This is the frame of a 300 mm linear axis, 500 a year, for a dry workshop. Measure x from the motor end, z from the mounting face and y from the centreline.

It fills x = 0 to 472 between two end plates with M3 screws at y = ±23, z = 20.5 and 4.5; at the motor end the lower pair is at y = ±17. A rail 24 wide and 390 long, centred at x = 264, sits at z = 6.5 with M4 screws every 40. A bearing housing with a 24 mm key (x = 0 to 60) and an end block 41.36 wide (x = 460 to 472) stand at z = 9 and must line up with the rail; M4 screws at x = 18, 48 and 467, y = ±16.5 rise into them. The carriage reaches y = -21.5 above z = 18. Covers start at z = 27.3. Sensors slide along the +y side at z = 12 on 5.5 mm square nuts. Centred at x = 236, the machine has four M4 pairs 40 apart every 100, and 4 mm pins 280 apart on the centreline. An overrun pulls 2.6 kN at z = 25.

Everything that must line up runs lengthwise, so I extrude the section in 6063-T6 and mill its underside, ends and inside. Channel, floor and inner walls are cut in one set-up, which makes rail, housing and end block parallel by machining.

The floor is 9 mm thick, with a channel 2.5 deep and 24.1 wide. Parts are pushed against its -y shoulder, so the 0.1 mm of play doesn't matter. The walls are 6.3 mm thick and 41.4 apart, giving the end block 0.04 mm of play. The -y wall is relieved to 22.2 above z = 17.5, which leaves the carriage 0.7 mm at the side.

The T-slot comes free with the die. A lip 2 mm high backs the covers' seam. The machine's M4 threads are blind, 6.5 deep, so a screw that is too long bottoms in the floor. The 4 mm dowel holes lie under the rail, which closes them. The one at x = 96 is round and places the axis; the one at x = 376 is a slot along x, 4 H7 wide and 5 long, and only squares it. Two round holes would bind: an m6 pin has at most 0.008 mm of play in an H7 hole, while 10 °C alone shifts the aluminium by 0.03 mm against a steel machine over 280 mm. The slot gives its pin 0.5 mm each way.

The part in FreeCAD (millimetres):

```python
"""Base."""

import FreeCAD as App
import Part
from FreeCAD import Vector

BODY_W = 54
BODY_L = 492
PLATE_T = 10  # motor plate and end plate
PLATE_CORNER = 1
EDGE, SMALL_EDGE = 0.5, 0.3  # edge breaks and lead-ins
HALF_W = BODY_W / 2
BASE_L = BODY_L - 2 * PLATE_T
PITCH = {2: 0.4, 3: 0.5, 4: 0.7, 8: 1}
CLEARANCE = {2: 2.4, 3: 3.4, 4: 4.5}
COUNTERBORE = {2: 4.2, 3: 6, 4: 7.5}
DRILL_PAST = 2  # tapping drill beyond the thread
BLIND_THREAD = 8  # depth of the blind threads
SEAM_Z = 27
FLOOR_Z = 9
WALL_Y = 20.7  # inner face of the walls, milled in one set-up with floor and channel
RAIL_Z = 6.5  # floor of the rail's channel
CHANNEL_PLAY = 0.1  # at its +y shoulder; the -y one is the datum that rail and housing key are pushed against
RELIEF_X, RELIEF_Y, RELIEF_Z, RELIEF_R = (78, 458), 22.2, 17.5, 8.5  # in the -y wall, for the saddle's shoulder
LIP_Y, LIP_T, LIP_H = 24.5, 1.2, 2  # backs the cover's skirt
T_SLOT_Z, T_SLOT_MOUTH, T_SLOT_LIP = 12, 3.4, 1.6
T_SLOT_W, T_SLOT_DEPTH = 5.9, 3  # takes DIN 562 M3 square nuts
END_SCREW_Y, END_SCREW_Z = 23, 20.5  # upper pair of the plates' screws
LOW_SCREW_Y, LOW_SCREW_Z = 17, 4.5  # lower pair; at the far end it stands under the upper one
NEAR_SCREWS, FAR_SCREWS = [[(side * y, z) for y, z in ((END_SCREW_Y, END_SCREW_Z), (low, LOW_SCREW_Z)) for side in (-1, 1)]
                           for low in (LOW_SCREW_Y, END_SCREW_Y)]
FOOT_PITCH, FOOT_SPAN, FOOT_PAIRS = 100, 40, 4  # M4 mounting holes in the underside
FOOT_THREAD, FOOT_DRILL_PAST = 6.5, 1.2  # blind: a screw that is too long bottoms in the floor
FOOT_DOWEL_D, FOOT_DOWEL_PITCH = 4, 280  # H7, on the rail's line and closed by it; they align the axis on its machine
FOOT_DOWEL_SLOT_L = 5  # the far hole is a slot along x, 4 H7 wide: that pin only squares the axis
FLOOR_SCREW_Y, FLOOR_SCREW_SINK = 16.5, 4.4  # M4 from below: they draw housing and end block down on the base's floor
HOUSING_SCREWS = [(x, side * FLOOR_SCREW_Y) for x in (18, 48) for side in (-1, 1)]
BOSS_SCREWS = [(-5, side * FLOOR_SCREW_Y) for side in (-1, 1)]  # from the base's far end
RAIL_X = 274  # this and RAIL_SCREW_X count from the motor plate's outer face, PLATE_T before the base's x = 0
RAIL_W = 24
RAIL_PITCH = 40
RAIL_HOLES = 10
RAIL_SCREW_X = [RAIL_X + RAIL_PITCH * (k - (RAIL_HOLES - 1) / 2) for k in range(RAIL_HOLES)]
FOOT_HOLES = [(BASE_L / 2 + FOOT_PITCH * (k - (FOOT_PAIRS - 1) / 2), side * FOOT_SPAN / 2) for k in range(FOOT_PAIRS) for side in (-1, 1)]
FLOOR_SCREWS = HOUSING_SCREWS + [(BASE_L + x, y) for x, y in BOSS_SCREWS]
FOOT_DOWELS = [(BASE_L / 2 + end * FOOT_DOWEL_PITCH / 2, 0) for end in (-1, 1)]
X, Z = Vector(1, 0, 0), Vector(0, 0, 1)


def tapped_hole(thread, at, inward, depth=BLIND_THREAD, past=DRILL_PAST):
    """The room of a blind thread and its tapping drill, from a place on a face inward."""
    room = Part.makeCylinder(thread / 2, depth, at, inward)
    drill = Part.makeCylinder((thread - PITCH[thread]) / 2, depth + past, at, inward)
    return room.fuse(drill)


def seat(diameter, depth, lead_in=EDGE):
    """The room of a bore with its lead-in, from z = 0 up."""
    cone = Part.makeCone(diameter / 2 + lead_in, diameter / 2, lead_in)
    bore = Part.makeCylinder(diameter / 2, depth - lead_in, Vector(0, 0, lead_in))
    return cone.fuse(bore)


def dowel_slot(length, width, depth, lead_in=EDGE):
    """The room of a dowel slot along x with its lead-in, from z = 0 up."""
    run = length - width  # between the centres of the round ends
    section = [(0, 0), (width / 2 + lead_in, 0), (width / 2, lead_in), (width / 2, depth), (0, depth)]
    points = [Vector(-run / 2, y, z) for y, z in section]
    half = Part.Face(Part.makePolygon(points + points[:1]))
    side = half.extrude(X * run)
    end = half.revolve(Vector(-run / 2, 0, 0), Z, 180)
    others = [s.rotated(Vector(0, 0, 0), Z, 180) for s in (side, end)]
    return side.multiFuse([end] + others).removeSplitter()


def base_outline(stock=0):
    """The base's section (y, z); stock is what the extrusion has on the faces that are milled."""
    lip_in, lip_out = LIP_Y - LIP_T / 2, LIP_Y + LIP_T / 2
    side = [(HALF_W - PLATE_CORNER - stock, -stock), (HALF_W, PLATE_CORNER)]
    top = [(HALF_W, SEAM_Z - EDGE), (HALF_W - EDGE, SEAM_Z), (lip_out, SEAM_Z), (lip_out, SEAM_Z + LIP_H),
           (lip_in, SEAM_Z + LIP_H), (lip_in, SEAM_Z), (WALL_Y + EDGE, SEAM_Z), (WALL_Y - stock, SEAM_Z - EDGE - stock),
           (WALL_Y - stock, FLOOR_Z + stock)]
    datum, free = stock - RAIL_W / 2, RAIL_W / 2 + CHANNEL_PLAY - stock
    channel = [(free, FLOOR_Z + stock), (free, RAIL_Z + stock), (datum, RAIL_Z + stock), (datum, FLOOR_Z + stock)]
    lip, back = HALF_W - T_SLOT_LIP, HALF_W - T_SLOT_LIP - T_SLOT_DEPTH
    half_slot = [(HALF_W, T_SLOT_MOUTH / 2), (lip, T_SLOT_MOUTH / 2), (lip, T_SLOT_W / 2), (back, T_SLOT_W / 2)]
    t_slot = [(y, T_SLOT_Z - z) for y, z in half_slot] + [(y, T_SLOT_Z + z) for y, z in reversed(half_slot)]
    return side + t_slot + top + channel + [(-y, z) for y, z in reversed(side + top)]


outline = [Vector(0, y, z) for y, z in base_outline()]
base = Part.Face(Part.makePolygon(outline + outline[:1])).extrude(X * BASE_L)

relief = Part.makeBox(RELIEF_X[1] - RELIEF_X[0], RELIEF_Y, SEAM_Z - RELIEF_Z, Vector(RELIEF_X[0], -RELIEF_Y, RELIEF_Z))
upright = [e for e in relief.Edges if e.BoundBox.ZLength > (SEAM_Z - RELIEF_Z) / 2]
base = base.cut(relief.makeFillet(RELIEF_R, upright))

holes = [Part.makeCylinder(4 / 2, RAIL_Z, Vector(x - PLATE_T, 0, 0)) for x in RAIL_SCREW_X]
for x, y in FLOOR_SCREWS:
    holes.append(Part.makeCylinder(CLEARANCE[4] / 2, FLOOR_Z, Vector(x, y, 0)))
    holes.append(Part.makeCylinder(COUNTERBORE[4] / 2, FLOOR_SCREW_SINK, Vector(x, y, 0)))
for x, y in FOOT_HOLES:
    holes.append(tapped_hole(4, Vector(x, y, 0), Z, FOOT_THREAD, FOOT_DRILL_PAST))
holes.append(seat(FOOT_DOWEL_D, RAIL_Z, SMALL_EDGE).translated(Vector(*FOOT_DOWELS[0], 0)))
holes.append(dowel_slot(FOOT_DOWEL_SLOT_L, FOOT_DOWEL_D, RAIL_Z, SMALL_EDGE).translated(Vector(*FOOT_DOWELS[1], 0)))
for inward, x, screws in ((X, 0, NEAR_SCREWS), (-X, BASE_L, FAR_SCREWS)):
    for y, z in screws:
        holes.append(tapped_hole(3, Vector(x, y, z), inward))
base = base.cut(holes).removeSplitter()

result = base
Part.show(result)
```
